Charging current of 1.8 A at 20 V reaches a floor robot through two sprung contacts in its dock, 2,000,000 a year, each touching a flat pad 14 mm long and 18 mm wide under the robot. Measured from the contact's 2.2 mm fixing screw, at the face it is pulled up against, the pad comes to rest 44 mm away and 5.9 mm higher, arriving from the far end; the floor is 4.5 mm below. A slot 9.2 mm wide in the dock's ramp opens from 25 to 61.5 mm, and the ramp's underside beyond it is about level with the fixing face. The contact should press with 0.7 to 2 N, for several dockings a day in household dust.

Spring and conductor are one strip of phosphor bronze, 8 × 0.5 mm, blanked, bent and nickel plated against tarnish.

From the screw it runs flat, climbs at 45° to a 3 mm long crest, then falls at 25° to a short tail. The gentle flank faces the arriving robot, so the pad rides up and wipes the crest clean. The crest stands 7.9 mm above the fixing face and is pushed down 2 mm by the pad.

The free length from screw head to crest is about 40 mm. The rate is 3 × 110,000 × 0.083/40³ = 0.43 N/mm, which gives 0.9 N before any preload. Bending stress at that load is only about 100 MPa, so the strip keeps its set.

The tail passes the slot's end and catches under the ramp. It keeps the strip from being hooked upward, and sets the crest's height. With the pad at rest on the crest, the tail stays clear of the floor.

The model, in build123d:

```python
"""Dock contact. x runs from the strip's fixed end to its tail; the screw is at x = 4, and the face that the strip is pulled up against at z = 0.5."""

from math import cos, dist, radians, sin, tan
from build123d import *

DRAFT = 1
RIB_DRAFT = 0.6
BIG = 2.9
SMALL = 2.2
MOTOR_SCREW = 3
SMALL_MOTOR_SCREW = 2.5
CLEAR = {BIG: 3.3, SMALL: 2.6, MOTOR_SCREW: 3.4, SMALL_MOTOR_SCREW: 2.9}
CONTACT_T = 0.5
CONTACT_W = 8
CONTACT_BEND_R = 1
CONTACT_HOLE = 4
CONTACT_RUNS = [(36, 45), (10.1, -45), (3, -25), (18, 25), (2, 0)]  # straights and bends: the robot rides up the gentle flank and sinks the hump by 2, the tail presses up under the ramp


def polar(r, angle, at=(0, 0)):
    return at[0] + r * cos(radians(angle)), at[1] + r * sin(radians(angle))


def disc(r, at=(0, 0)):
    with BuildSketch(mode=Mode.PRIVATE) as outline:
        with Locations(at):
            Circle(r)
    return outline.sketch


def prism(outline, z0, z1, lean=DRAFT):
    """A solid that has this outline at z0 and leans inward toward z1."""
    solid = Solid.extrude(Pos(0, 0, z0) * outline.face(), (0, 0, z1 - z0))
    if lean:
        walls = [f for f in solid.faces() if abs(f.normal_at().Z) < 0.5]
        solid = solid.draft(walls, Plane((0, 0, z0), z_dir=(0, 0, z1 - z0)), lean)
    return solid


def pad(outlines, z0, z1, lean=DRAFT, mode=Mode.ADD):
    add([prism(o, z0, z1, lean) for o in (outlines if isinstance(outlines, list) else [outlines])], mode=mode)


def posts(points, d, z0, z1, lean=RIB_DRAFT, mode=Mode.ADD):
    """Round posts from z0, d across at their tip z1."""
    pad([disc(d / 2 + abs(z1 - z0) * tan(radians(lean)), p) for p in points], z0, z1, lean, mode)


def holes(points, d, z0, z1, lean=0):
    posts(points, d, z0, z1, lean, Mode.SUBTRACT)


def section(points):
    """An outline through points; a pair of points stands for an arc through the first to the second."""
    with BuildSketch(mode=Mode.PRIVATE) as outline:
        with BuildLine():
            here = points[0]
            for step in [*points[1:], points[0]]:
                if isinstance(step, list):
                    ThreePointArc(here, *step)
                    here = step[1]
                elif dist(here, step) > 1e-6:
                    Line(here, step)
                    here = step
        make_face()
    return outline.sketch


def bent_strip(runs, radius, t, width):
    """A strip along x, underside on z = 0: straights, each with the bend after it (positive is up)."""
    with BuildPart() as strip:
        with BuildSketch(Plane.XZ):
            here, heading, lower, upper = (0, 0), 0, [(0, 0)], [(0, t)]
            for length, bend in runs:
                here = polar(length, heading, here)
                lower.append(here)
                upper.append(polar(t, heading + 90, here))
                if bend:
                    turn, r = (90, radius + t) if bend > 0 else (-90, radius)
                    centre = polar(r, heading + turn, here)
                    lower.append([polar(r, heading + bend * k - turn, centre) for k in (0.5, 1)])
                    upper.append([polar(r - t * turn / 90, heading + bend * k - turn, centre) for k in (0.5, 1)])
                    here, heading = lower[-1][1], heading + bend
            add(section([*lower, upper[-1], *retraced(upper)]))
        extrude(amount=width / 2, both=True)
    return strip.part


def retraced(steps):
    """The steps of a section, run backward from the last."""
    ends = [s[1] if isinstance(s, list) else s for s in steps]
    return [[s[0], before] if isinstance(s, list) else before for s, before in zip(steps[:0:-1], ends[-2::-1])]


with BuildPart() as contact:
    add(bent_strip(CONTACT_RUNS, CONTACT_BEND_R, CONTACT_T, CONTACT_W))
    holes([(CONTACT_HOLE, 0)], CLEAR[SMALL], 0, CONTACT_T)

result = contact.part
```
